- The sole on which a pool cleaner stands and slides over a vinyl liner.
- Heights are from the floor; all diameters share the cleaner's vertical axis.
- It fits on a rigid ring: underside at 8.5 mm, bore 95.4 mm, rim 115 mm in diameter up to 10.1 mm. Above the rim the ring is 108 mm in diameter, up to 12.2 mm.
- A skirt's hub turns just above, with its underside at 12.4 mm.
- Debris 7 mm thick must pass underneath toward the middle from every side.
- Suction presses it down with up to 80 N.
- It wears, and owners must change it with their hands.
- Chlorinated water; 50,000 a year, plus spares.

A part that slides on vinyl and goes on by hand wants to be soft, so it is moulded TPU, stretched over the ring's rim.

Eight treads carry the load, each 11 mm wide and round at both ends to turn stones aside. Between them are arches 8.5 mm high and about 28 mm wide, enough for 7 mm debris. At 80 N each tread bears 10 N on about 67 mm² of flat, or 0.15 MPa. The treads are cored from above, with 4.5 mm of solid sole left under the cores. Only 1.5 mm of it may wear away: by then the arches are down to 7 mm, and the pad must be changed for debris still to pass.

Two hoops join the treads, one inside the ring's bore and one round its rim. The outer hoop hooks the rim with eight square lips that reach in 2.8 mm. They stand only over the arches, because there the mould's core can rise from below to form their undersides, and no slides are needed. The top stops at 12 mm, 0.4 mm under the turning hub.

The part in FreeCAD (millimetres):

```python
"""Foot pad. Soft treads between two hoops. The outer hoop is stretched over the foot ring's rim, and hooks it with a square lip over each arch."""

import math

import FreeCAD as App
import Part
from FreeCAD import Vector

DRAFT = 1
PLAY = 0.2  # clearance of small moulded faces
BARB = 0.6
NECK_R = 47
NECK_END = 12.4
RING_R, RING_RIM_R, RING_RIM_T = 54, 57.5, 1.6
TREADS, TREAD_W, TREAD_EDGE_R, ARCH_H, SOLE = 8, 11, 2, 8.5, 4.5
PAD_WALL, PAD_LIP = 3.4, 2.8
RING_TOP = NECK_END - PLAY
RING_BORE_R = NECK_R + PLAY / 2 + BARB
PAD_R = RING_RIM_R + PAD_WALL


def turned(*points):
    """The solid that a profile of (radius, height) sweeps about z."""
    corners = [Vector(r, 0, z) for r, z in points]
    profile = Part.Face(Part.makePolygon(corners + corners[:1]))
    return profile.revolve(Vector(0, 0, 0), Vector(0, 0, 1), 360)


def around(shape):
    """Copies of a shape, one at each tread."""
    return [shape.rotated(Vector(0, 0, 0), Vector(0, 0, 1), i * 360 / TREADS) for i in range(TREADS)]


def tread_outline(inset, z):
    """A tread of the sole, round at both ends so that it turns stones aside into the arches."""
    inner = RING_BORE_R - PAD_WALL
    middle = (inner + PAD_R) / 2
    half = (PAD_R - inner - PLAY - TREAD_W) / 2
    x0, x1, r = middle - half, middle + half, TREAD_W / 2 - inset
    return Part.Wire([
        Part.LineSegment(Vector(x0, -r, z), Vector(x1, -r, z)).toShape(),
        Part.Arc(Vector(x1, -r, z), Vector(x1 + r, 0, z), Vector(x1, r, z)).toShape(),
        Part.LineSegment(Vector(x1, r, z), Vector(x0, r, z)).toShape(),
        Part.Arc(Vector(x0, r, z), Vector(x0 - r, 0, z), Vector(x0, -r, z)).toShape(),
    ])


def drafted_tread(inset, low):
    """The solid from the tread outline at the arch height down to a lower height, narrowing downwards."""
    draft = (ARCH_H - low) * math.tan(math.radians(2 * DRAFT))
    return Part.makeLoft([tread_outline(inset + draft, low), tread_outline(inset, ARCH_H)], True, True)


def tread_pockets():
    return around(drafted_tread(PAD_WALL + PLAY, SOLE))


def over_arches(ring, low, high):
    """The sectors of a ring between the treads, from one height to another."""
    gap = Part.makeBox(4 * PAD_WALL, TREAD_W + 1, high - low,
                       Vector(RING_R - 2 * PAD_WALL, -(TREAD_W + 1) / 2, low))
    return ring.cut(around(gap))


top, rim, lip = RING_TOP - PLAY, ARCH_H + RING_RIM_T + PLAY / 4, RING_RIM_R - PAD_LIP
inner = RING_BORE_R - PAD_WALL
tread = drafted_tread(0, 0)
tread = tread.makeFillet(TREAD_EDGE_R, [e for e in tread.Edges if e.CenterOfMass.z < 0.01])
hooks = turned((lip, rim), (RING_RIM_R + 1, rim), (RING_RIM_R + 1, top), (lip + 1, top), (lip, top - 1))
hooks = over_arches(hooks, ARCH_H, RING_TOP)
outer_hoop = turned((RING_RIM_R, ARCH_H), (PAD_R, ARCH_H), (PAD_R - 0.1, top - 1), (PAD_R - 1.1, top), (RING_RIM_R + 0.06, top))
inner_hoop = turned((inner, ARCH_H), (RING_BORE_R, ARCH_H), (RING_BORE_R - 0.1, top - 1), (RING_BORE_R - 0.7, top - 0.4), (inner + 0.1, top - 0.4))
pad = outer_hoop.multiFuse([inner_hoop] + hooks.Solids + around(tread))
pad = pad.cut(tread_pockets()).removeSplitter()

result = pad
Part.show(result)
```
